- **Job:** carries one cutting insert on a rotating boring head and slides 9.5 mm radially. 1,500 a year.
- **Datums:** head axis, centre plane and seat, at the smallest bore, 66 mm. Stay on one side of the plane.
- **Insert:** CCMT 1204 (80°, 7° flanks, 4.76 thick), 90° approach, top in the centre plane, edge 18.1 above the seat. Screw M5 x 11, 60° head.
- **Clamps:** two M6 screws, 12.5 kN each, washers 12 x 3, 17.66 from the plane; one 14 outboard of the axis, one 6 past it.
- **Guide:** groove 13 deep, flank 10.66 from the plane.
- **Setting screw:** M4 x 0.5, shank 18, 5.41 from the plane, 6 below the seat. Its collar starts 2.5 past the axis, behind a 2 mm fixed wall.
- **Loads at the edge:** 2,000 N tangential, 800 N feed, 400 N radial.
- **Surroundings:** coolant and chips; an identical slide opposite, turned 180°. Keep 1 mm off the bore.

The washers set the material. Over a 7.5 mm slot each bears on about 24 mm², so 12.5 kN presses with 520 MPa. Wear steel at 450 HB takes that. It is milled already hard, so no quench can shift the pocket.

Slots 17 long give 9.5 mm of travel plus 0.75 at each end. The plate is 7.2 thick, and a solid post lifts the insert past the screw heads. The post is hollowed behind for the washer, with an R1.5 root.

The pocket is 4.6 deep, which brings the insert's top to the centre plane. Its walls lean 6°, so they touch the 7° flanks high up. The M5 hole sits 0.09 nearer each wall than the insert's hole, so the screw pulls the insert home.

A tenon 10.5 wide bears on the groove's flank, with a relief cut where flank meets seat for grinding. It ends 0.75 short of the fixed wall at the smallest bore. Its M4 thread is 8 long, with a 5 mm clearance hole behind it. The tail is cut away in front of the opposite insert.

The model, in build123d:

```python
"""Slide body.

The plate's outer end is x = 0, the long flat side y = 0, the tenon's sole z = 0.
The seat is z = 12, the centre plane y = -0.16; at the smallest bore the head's axis stands at x = 30.3, along z.
"""

from math import cos, radians, sin, sqrt, tan
from build123d import *

SEAT_Z, PLATE_Z, POST_Z = 12, 19.2, 29.9
WIDTH = 26.5
OUTER_R, OUTER_Y = 31, -2  # the outer end is a relief arc, struck off the head's axis: it falls away from the bore
OUTER_X = sqrt(OUTER_R**2 - OUTER_Y**2)
FLARE = 8  # above the plate it leans out, to back the insert
TAIL_R, TAIL_X = 17.5, 38.4
CUTOUT_X, CUTOUT_Y, CUTOUT_R = 51, 12, 4  # chip room for the opposite insert
BEVEL_W, BEVEL_ANGLE, BEVEL_SKEW = 5.5, 40, 6  # its width at the tail, its slope, its angle in plan
POST_X, POST_W, NOSE_R = 26, 10, 10
HOLLOW_X, HOLLOW_R, HOLLOW_ANGLE = 11.2, 5.5, 60  # clears the washer of the outer clamp screw
LOBE_L, LOBE_R = 8.8, 2
LOBE = Vector(HOLLOW_X, POST_W) + Vector(LOBE_L, 0).rotate(Axis.Z, 180 - HOLLOW_ANGLE)
TOP_SLOPE, ROOT_R = 10, 1.5
TRAVEL = 9.5  # radial; twice that on the bore
SLOT_W, SLOT_CHAMFER = 7.5, 0.3
SLOT_X, SLOT_Y, SLOT_PITCH = 31, 17.5, 20
SLOTS = [(SLOT_X + side * SLOT_PITCH / 2, SLOT_Y) for side in (-1, 1)]
TENON_L, TENON_CHAMFER, STEP_R = 30, 2, 0.5
TENON_W = 10.5  # the guide flank and its chamfer
RELIEF_R, RELIEF_DEPTH = 1, 0.5  # grinding relief: it takes the corner out, and goes into flank and seat alike
RELIEF_END = Vector(TENON_L + RELIEF_R, TENON_W + RELIEF_R - RELIEF_DEPTH, SEAT_Z - RELIEF_R + RELIEF_DEPTH)
INSERT_IC, INSERT_T, INSERT_CORNER, INSERT_FLANK = 12.7, 4.76, 80, 7
POCKET_DEPTH, WALL_LEAN = 4.6, 6  # the walls lean a degree less than the flanks, and bear just under the rebate
AXIS_Y = POCKET_DEPTH - INSERT_T  # the head's axis lies in the plane of the insert's top: the edge cuts on centre
REBATE, REBATE_H = 0.1, 0.6  # keeps the walls off the spare cutting edges and their wear land
UNDERCUT, UNDERCUT_H = 0.3, 1  # keeps the cutter's corner radius off the insert's lower edges
UNDERCUT_INSET = POCKET_DEPTH * tan(radians(WALL_LEAN)) - UNDERCUT
HOLE_X, HOLE_Z = 4.8, 23.7
HOLE_OFFSET = 0.09  # toward each wall, so that the screw draws the insert in
WALL_GAP = INSERT_IC / 2 - (REBATE_H - AXIS_Y) * tan(radians(INSERT_FLANK)) + REBATE_H * tan(radians(WALL_LEAN)) - HOLE_OFFSET
CORNER_X, CORNER_Z = HOLE_X + WALL_GAP / tan(radians(INSERT_CORNER / 2)), HOLE_Z - WALL_GAP
EAR_D, EAR_BACK = 5, 2  # corner relief: on the bisector, back from the corner
EAR_DEPTH = POCKET_DEPTH + 0.4  # below the floor, clear of the insert's rear corner
EAR_X = CORNER_X - EAR_BACK * cos(radians(INSERT_CORNER / 2))
EAR_Z = CORNER_Z + EAR_BACK * sin(radians(INSERT_CORNER / 2))
INS_D = 5
INS_PITCH = 0.8
INS_TAP_DEPTH = 8  # from the floor to the tap's tip; only the plain core hole runs on, out at the back
ADJ_D = 4
ADJ_Y = TENON_W / 2
ADJ_Z = SEAT_Z / 2
ADJ_THREAD_L, ADJ_CLEAR_D = 8, 5  # the tenon's short through thread, and the clearance hole behind it
OVER = 6  # how far the rough form stands past the outline
BEVEL = Plane(Pos(CUTOUT_X, BEVEL_W, PLATE_Z) * Rot(Z=BEVEL_SKEW) * Rot(X=BEVEL_ANGLE))
TOP = Plane(Pos(0, 0, POST_Z) * Rot(X=-TOP_SLOPE))
POCKET = Plane((CORNER_X, 0, CORNER_Z), x_dir=(-1, 0, 0), z_dir=(0, 1, 0))


def plate_plan():
    """The plate seen from above, before its outer end is rounded."""
    with BuildSketch() as plan:
        with Locations((-OVER, 0)):
            Rectangle(TAIL_X + TAIL_R + OVER, WIDTH, align=Align.MIN)
        fillet(plan.vertices().group_by(Axis.X)[-1].sort_by(Axis.Y)[-1], TAIL_R)
        with Locations((CUTOUT_X, CUTOUT_Y)):
            RectangleRounded(WIDTH, WIDTH, CUTOUT_R, align=(Align.MIN, Align.MAX), mode=Mode.SUBTRACT)
    return plan.sketch


def post_plan():
    """The post seen from above: nose, back, hollow and lobe."""
    end = LOBE + Vector(2 * OVER, 0).rotate(Axis.Z, 270 - HOLLOW_ANGLE)
    with BuildSketch() as plan:
        with BuildLine():
            corners = (POST_X, -OVER), (POST_X, POST_W), (HOLLOW_X, POST_W), LOBE, end, (end.X, -OVER)
            FilletPolyline(*corners, radius=(0, NOSE_R, HOLLOW_R, LOBE_R, 0, 0), close=True)
        make_face()
    return plan.sketch


def pocket_plan(inset):
    """The insert's room, from the corner where its two walls meet, set in from both."""
    side = Vector(2 * INSERT_IC, 0)
    wall = side.rotate(Axis.Z, INSERT_CORNER)
    with BuildSketch() as plan:
        with Locations((inset / tan(radians(INSERT_CORNER / 2)), inset)):
            Polygon((0, 0), side, side + wall, wall, align=None)
    return plan.sketch


def pocket_room():
    """The leaning walls, with the rebate at their top and the undercut at their foot."""
    with BuildPart() as room:
        extrude(pocket_plan(0), POCKET_DEPTH, taper=WALL_LEAN)
        extrude(pocket_plan(-REBATE), REBATE_H)
        extrude(Pos(Z=POCKET_DEPTH) * pocket_plan(UNDERCUT_INSET), -UNDERCUT_H)
    return room.part


with BuildPart() as body:
    # plate with its bevel, and the post blended into both
    with Locations((-2 * OVER, -OVER)):
        Box(TAIL_X + TAIL_R + 3 * OVER, WIDTH + 2 * OVER, PLATE_Z, align=Align.MIN)
    split(bisect_by=BEVEL, keep=Keep.BOTTOM)
    extrude(post_plan(), POST_Z + OVER, dir=(0, 0, 1))
    root = [e for e in body.edges(Select.NEW) if e.center().X > 0 and e.center().Y > -OVER + 1]
    fillet(root, ROOT_R)
    split(bisect_by=TOP, keep=Keep.BOTTOM)
    # outline, and the outer end with its flare
    extrude(plate_plan(), POST_Z + OVER, mode=Mode.INTERSECT)
    with BuildSketch(Plane.XZ.shift_origin((OUTER_X, 0, 0)).offset(-OUTER_Y)):
        rise = POST_Z + OVER - PLATE_Z
        flare_r = OUTER_R + rise * tan(radians(FLARE))
        Polygon((0, 0), (OUTER_R, 0), (OUTER_R, PLATE_Z), (flare_r, PLATE_Z + rise), (0, PLATE_Z + rise), align=None)
    revolve(axis=Axis((OUTER_X, OUTER_Y, 0), (0, 0, 1)), revolution_arc=180, mode=Mode.INTERSECT)
    # seat, tenon and the relief between them
    with BuildSketch(Plane.XZ):
        with Locations((TENON_L, SEAT_Z)):
            RectangleRounded(TENON_L, 2 * SEAT_Z, STEP_R, align=(Align.MIN, Align.MAX))
    extrude(amount=-WIDTH, mode=Mode.SUBTRACT)
    with Locations((0, TENON_W, SEAT_Z)):
        Box(2 * TENON_L, WIDTH, SEAT_Z, align=(Align.MIN, Align.MIN, Align.MAX), mode=Mode.SUBTRACT)
    with BuildSketch(Plane(RELIEF_END)):
        SlotCenterPoint((-TENON_L, 0), (0, 0), 2 * RELIEF_R)
        split(bisect_by=Plane.XZ)
    revolve(axis=Axis(RELIEF_END, (1, 0, 0)), mode=Mode.SUBTRACT)
    with BuildSketch(Plane.YZ):
        with Locations((0, 0), (TENON_W, 0)):
            RegularPolygon(TENON_CHAMFER, 4)
    extrude(amount=TENON_L, mode=Mode.SUBTRACT)
    # clamping slots
    with BuildSketch(Plane.XY.offset(PLATE_Z)):
        with Locations(SLOTS):
            SlotCenterToCenter(TRAVEL, SLOT_W)
    extrude(amount=SEAT_Z - PLATE_Z, mode=Mode.SUBTRACT)
    deck = body.faces().filter_by(Plane.XY).sort_by(Axis.Z)[-1]
    chamfer([e for w in deck.inner_wires() for e in w.edges()], SLOT_CHAMFER)
    # insert pocket, corner relief and M5 hole
    add(POCKET * pocket_room(), mode=Mode.SUBTRACT)
    with Locations(Plane.XZ):
        with Locations((EAR_X, EAR_Z)):
            Hole(EAR_D / 2, EAR_DEPTH)
        with Locations((HOLE_X, HOLE_Z)):
            CounterBoreHole((INS_D - INS_PITCH) / 2, INS_D / 2, POCKET_DEPTH + INS_TAP_DEPTH)
    # M4 hole for the adjusting screw, cleared from the outer end
    with Locations(Plane((0, ADJ_Y, ADJ_Z), z_dir=(-1, 0, 0))):
        CounterBoreHole(ADJ_D / 2, ADJ_CLEAR_D / 2, TENON_L - ADJ_THREAD_L, TENON_L)

result = body.part
```
